Toy darts need a soft tip that sticks to a window and never comes off in a child's mouth: it must hold against a 90 N pull. The shaft is polypropylene, 4 mm thick. Measured from its front end, which is the datum, it has a neck of 2.6 mm diameter from 2.5 to 5 mm back, and the tip may cover the last 7 mm. Loaded darts stand side by side with their axes 12.3 mm apart. A dart hits with about 0.04 J, many times over, and there are five in each of 100,000 sets a year.

Glue on polypropylene is a poor bet for a safety part. A thermoplastic elastomer moulded over the shaft fuses to it and also fills the neck, so the tip is locked by shape as well. If the bond gave nothing, the 90 N would pass the shaft's end through a ring of about 17.8 mm², at 5.1 MPa, and the neck's 7.3 mm² shoulder would press on the rubber at 12 MPa. That is a high load for a soft grade, so the bond must help, and the pull has to be tested.

The cup is 11 mm across, which leaves 1.3 mm between neighbours in the launcher. It is 12 mm long: a sleeve of 6 mm diameter over 7 mm of shaft, 2 mm of solid rubber ahead of the shaft's end to soften the hit, and a hollow 3 mm deep. The rim thins to 0.7 mm so that it flattens on glass and seals. The shape opens straight forward, so the shallow hollow comes off its core without a slide.

The model, in build123d:

```python
"""Dart cup. z runs forward from the sleeve's rear end; the shaft's front end, the brief's datum, lies at z = 7."""

import math
from build123d import *

DART_D, DART_L, CUP_D, CUP_L, CUP_SEAT, NOTCH = 4, 58, 11, 12, 7, (7, 10, 3)  # NOTCH: from, to, diameter
CUT = Mode.SUBTRACT


def outline(points, z=0, inset=0):
    """A closed wire through corners (x, y) or (x, y, radius), drawn in by inset. One corner alone is a circle."""
    if len(points) == 1:
        return Wire.make_circle(points[0][2] - inset, Plane((*points[0][:2], z)))
    if sum(a[0] * b[1] - a[1] * b[0] for a, b in zip(points, [*points[1:], points[0]])) < 0:
        points = points[::-1]
    spots, bends = [Vector(p[0], p[1], z) for p in points], []
    for k, (corner, here) in enumerate(zip(points, spots)):
        come, go = (here - spots[k - 1]).normalized(), (spots[(k + 1) % len(spots)] - here).normalized()
        turn = math.atan2(come.cross(go).Z, come.dot(go))
        inward = Vector(-come.Y - go.Y, come.X + go.X).normalized()
        here += inward * (inset / math.cos(turn / 2))
        if len(corner) < 3 or not corner[2]:
            bends.append([here])
            continue
        r = max(corner[2] - math.copysign(1, turn) * inset, 0.15)
        reach = r * math.tan(abs(turn) / 2)
        bends.append([here - come * reach, here + inward * math.copysign(r / math.cos(turn / 2) - r, turn), here + go * reach])
    edges = []
    for bend, after in zip(bends, [*bends[1:], bends[0]]):
        edges += [Edge.make_three_point_arc(*bend)] if len(bend) > 1 else []
        edges.append(Edge.make_line(bend[-1], after[0]))
    return Wire(edges)


def turned(profile, x=0, y=0, z=0, axis=(0, 0, 1)):
    """A solid of revolution: its profile is closed along the axis."""
    return hoop([*([(0, profile[0][1])] if profile[0][0] else []), *profile, *([(0, profile[-1][1])] if profile[-1][0] else [])], x, y, z, axis)


def hoop(profile, x=0, y=0, z=0, axis=(0, 0, 1)):
    """A closed profile of (radius, height) or (radius, height, corner radius) revolved about an axis through x, y, z."""
    solid = Solid.revolve(Plane.XZ * Face(outline(profile)), 360, Axis.Z)
    return Plane((x, y, z), x_dir=(0, 0, -1) if axis[2] == 0 else (1, 0, 0), z_dir=axis) * solid


def lying(profile, x=0, y=0):
    """A profile revolved about an axis along x, through x, y at z = 0."""
    return turned(profile, x, y, axis=(1, 0, 0))


def make_dart_shaft():
    start, end, d = NOTCH
    r = DART_D / 2
    with BuildPart() as piece:
        add(lying([(r - 0.5, 0), (r, 0.5), (r, start - 0.5), (d / 2, start), (d / 2, end), (r, end + 0.5), (r, DART_L - 5.5), (r - 0.7, DART_L - 5),
                   (r - 0.7, DART_L - 2.5), (r, DART_L - 2.45), (r, DART_L - 0.6), (r - 0.6, DART_L)]))
    return piece.part


def shaft_in_cup():
    return Rot(0, -90, 0) * Pos(CUP_SEAT - DART_L, 0) * make_dart_shaft()


with BuildPart() as piece:
    with BuildSketch(Plane.XZ):
        Polygon((0, 0), (3, 0), (3.2, 8), (CUP_D / 2, CUP_L - 0.8), (CUP_D / 2, CUP_L), (CUP_D / 2 - 0.7, CUP_L), (2.4, 9.4), (0, 9), align=None)
    revolve(axis=Axis.Z)
    add(shaft_in_cup(), mode=CUT)

result = piece.part
```
